A robot arm stands on this foot, which also takes in its supply cable; 200 are made a year. From the centre of the mounting face (z = 0), it meets four M8 on Ø132 at 0° and every 90°, and two Ø6 dowels on Ø102 at 135° and 315°; above, the first joint's Ø100 output flange seats at z = 26, with a Ø2.5 pin on Ø94 at 0° and sixteen radial M4 threads at z = 31, the first at 11.25°, while sealing rings for a Ø109 neck fill z = 26 to 36 and the turning housing above has a Ø110.4 recess. A panel socket with an M14 × 1 thread and 19 mm hexagon enters at 67°, z = 16.5, an earth wire needs an M4 screw inside, and the joint brings 160 N m of tilt and 204 N m of twist.

Nearly every surface here is round, so the foot is turned from 6061-T6, then drilled and milled.

The neck is Ø109 outside and Ø100 inside. Its 4.5 mm wall takes countersunk M4 heads flush, so the sealing rings can lie over them. At full twist each screw carries 204 / (0.050 × 16) = 255 N, and the tilt adds up to 2 × 160 / (0.050 × 16) = 400 N.

Below the neck, a Ø88 bore runs down to a 7 mm floor and leaves room for the cable and the earth screw. The Ø115 body keeps a thick wall, which gives the socket's M14 thread 12 mm of metal. A Ø28 relief in the foot lets a deep spanner reach the socket's hexagon.

The foot flange is Ø149 × 9. Spot faces of Ø16.5 cut into its 6 mm root fillet, so the M8 washers sit flat. One dowel has a reamed hole and the other a 7 × 6 slot, so the second only sets the angle and small spacing errors do not jam the pair.

The part in CadQuery (millimetres):

```python
"""Base."""

from math import cos, radians, sin
import cadquery as cq

LEAD_IN = 0.5
SLOT_PLAY = 1
CLEAR = {2: 2.4, 2.5: 2.9, 3: 3.4, 4: 4.5, 6: 6.6, 8: 9}
SUNK_HEAD = 2.24  # ISO 10642: head over thread
NECK_LAP = 2
GAP, PILOT, PORT_BORE = 10, 100, 88
GEAR_D = 110
OUT_SCREWS, SCREW = 16, 4
NECK_D = GEAR_D - 1
BASE_FLOOR = 7
BASE_FLANGE_D, BASE_FLANGE_T, BASE_D, BASE_H, BASE_FILLET, BASE_CIRCLE = 149, 9, 115, 26, 6, 132
BASE_DOWEL_CIRCLE = 102
EARTH_AT = (-22, 24)
SOCKET_ANGLE = 67
SOCKET_Z = 16.5
SOCKET_FACE = 56
SOCKET_RELIEF = 28

flange_r, neck_r, pilot_r = BASE_FLANGE_D / 2, NECK_D / 2, PILOT / 2
top = BASE_H + GAP + NECK_LAP

# Turned body
body = (
    cq.Workplane("XZ")
    .lineTo(flange_r - LEAD_IN, 0)
    .lineTo(flange_r, LEAD_IN)
    .lineTo(flange_r, BASE_FLANGE_T - 0.8)
    .lineTo(flange_r - 0.8, BASE_FLANGE_T)
    .lineTo(BASE_D / 2 + BASE_FILLET, BASE_FLANGE_T)
    .tangentArcPoint((-BASE_FILLET, BASE_FILLET))
    .lineTo(BASE_D / 2, BASE_H)
    # The neck that slips over an output flange, from its shoulder round to its bore.
    .lineTo(neck_r, BASE_H)
    .lineTo(neck_r, top - LEAD_IN)
    .lineTo(neck_r - LEAD_IN, top)
    .lineTo(pilot_r + LEAD_IN, top)
    .lineTo(pilot_r, top - LEAD_IN)
    .lineTo(pilot_r, BASE_H)
    .lineTo(PORT_BORE / 2, BASE_H)
    .lineTo(PORT_BORE / 2, BASE_FLOOR)
    .lineTo(0, BASE_FLOOR)
    .close()
    .revolve(360, (0, 0, 0), (0, 1, 0))
)

# Holes from above: flange screws, earth screw, neck dowel
neck_dowel_r = (PILOT + PORT_BORE) / 4
body = (
    body.copyWorkplane(cq.Workplane("XY", origin=(0, 0, BASE_FLANGE_T + BASE_FILLET)))
    .polarArray(BASE_CIRCLE / 2, 0, 360, 4)
    .cboreHole(CLEAR[8], 16.5, BASE_FILLET)
    .copyWorkplane(cq.Workplane("XY", origin=(0, 0, BASE_FLOOR)))
    .moveTo(*EARTH_AT)
    .hole(4)
    .copyWorkplane(cq.Workplane("XY", origin=(0, 0, BASE_H)))
    .moveTo(neck_dowel_r, 0)
    .hole(2.5, 4)
    .moveTo(neck_dowel_r, 0)
    .hole(2.4, 4.6)
)

# Holes from below: the hole and the slot for a pair of dowels
dowel_plane = cq.Workplane("XY").transformed(rotate=(0, 0, 135))
dowel_r = BASE_DOWEL_CIRCLE / 2
body = (
    body.cut(dowel_plane.moveTo(dowel_r, 0).circle(3).extrude(6))
    .cut(dowel_plane.moveTo(dowel_r, 0).circle(2.9).extrude(6.6))
    .cut(dowel_plane.moveTo(-dowel_r, 0).slot2D(6 + SLOT_PLAY, 6).extrude(6))
)

# Socket from the side: relief, seat and thread, as (diameter, inner end, outer end)
socket_plane = cq.Plane(
    origin=(0, 0, SOCKET_Z),
    xDir=(0, 0, 1),
    normal=(cos(radians(SOCKET_ANGLE)), sin(radians(SOCKET_ANGLE)), 0),
)
mouth = (BASE_FLANGE_D + 1) / 2
for d, start, end in [
    (SOCKET_RELIEF, mouth - (BASE_FLANGE_D - BASE_D) / 2, mouth),
    (17.5, SOCKET_FACE, mouth),
    (14, SOCKET_FACE - 13, SOCKET_FACE),
]:
    body = body.cut(cq.Workplane(socket_plane).workplane(offset=start).circle(d / 2).extrude(end - start))

# Countersunk screws round the neck
screw_depth = (NECK_D - PILOT) / 2 + 0.5
sink_r = SUNK_HEAD * SCREW / 2
screw_z = BASE_H + GAP / 2
screw = (
    cq.Workplane("YZ", origin=(neck_r - screw_depth, 0, screw_z))
    .circle(CLEAR[SCREW] / 2)
    .extrude(screw_depth)
    .union(
        cq.Workplane(
            obj=cq.Solid.makeCone(sink_r, 1, sink_r - 1, cq.Vector(neck_r, 0, screw_z), cq.Vector(-1, 0, 0))
        )
    )
)
for k in range(OUT_SCREWS):
    body = body.cut(screw.rotate((0, 0, 0), (0, 0, 1), (k + 0.5) * 360 / OUT_SCREWS))

result = body
```
